A greenhouse robot has a hand hoop at each end, bolted down through the plastic skirt. This part carries the hoop's foot and the skirt above the robot's steel deck.

1. It stands on the deck's top face, which is the height datum. The deck is welded and then coated.
2. The skirt's underside lies 168 mm up. Skirt and hoop foot are clamped there by one M8 screw, whose end reaches 13 mm below that plane.
3. The places are (±202, ±548) and (±148, ±490) mm from the deck's centre.
4. A steering plate, 60 to 72 mm above the deck, passes 14 mm from the axis of two of these places.
5. A 400 N push on the hoop gives up to 2.5 kN along the axis, either way, and 100 N sideways at the top.
6. The air is damp. We need 400 a year.

The load is mostly a pull or push along the axis, so a plain round bar does the job. It is S235, because it is welded to a steel deck and coated with it.

The bar is 25 mm across and 168 mm long. Its radius of 12.5 mm passes the steering plate by 1.5 mm. 2.5 kN over 491 mm² is 5 MPa, and 100 N at 168 mm adds 11 MPa at the weld. Strength would allow a thinner bar, but this one leaves 8.5 mm of steel round the thread and a broad seat for the clamped stack.

Bright bar is sawn to length, and an M8 thread 20 mm deep is cut in the top. The screw uses 13 mm of it, so it can't bottom before the stack is tight. All eight posts are the same, with no handed features.

CAD program (FreeCAD, mm):

```python
"""Collar post. Its top end is z = 0, and the deck's top face lies at z = -168; COLLAR_TOP_Z (the skirt's upper face) and DECK_Z are heights above the floor."""

import FreeCAD as App
import Part
from FreeCAD import Vector

WALL = 4  # formed ABS and printed nylon
COLLAR_TOP_Z = 352
PITCH = {2: 0.4, 2.5: 0.45, 3: 0.5, 4: 0.7, 5: 0.8, 6: 1, 8: 1.25, 10: 1.5}
DECK_Z, DECK_T = 165, 15
DECK_TOP = DECK_Z + DECK_T
POST_D = 25


def tapped_hole(d, depth):
    """A blind thread of that depth, with the tap drill's hole beyond it."""
    core, end = d - PITCH[d], -depth - 3 * PITCH[d]
    thread = Part.makeCylinder(d / 2, depth, Vector(0, 0, -depth))
    drill = Part.makeCylinder(core / 2, -end, Vector(0, 0, end))
    return thread.fuse(drill).removeSplitter()


def post(top):
    length = top - WALL - DECK_TOP
    bar = Part.makeCylinder(POST_D / 2, length, Vector(0, 0, -length))
    return bar.cut(tapped_hole(8, 20)).removeSplitter()


result = post(COLLAR_TOP_Z)
Part.show(result)
```
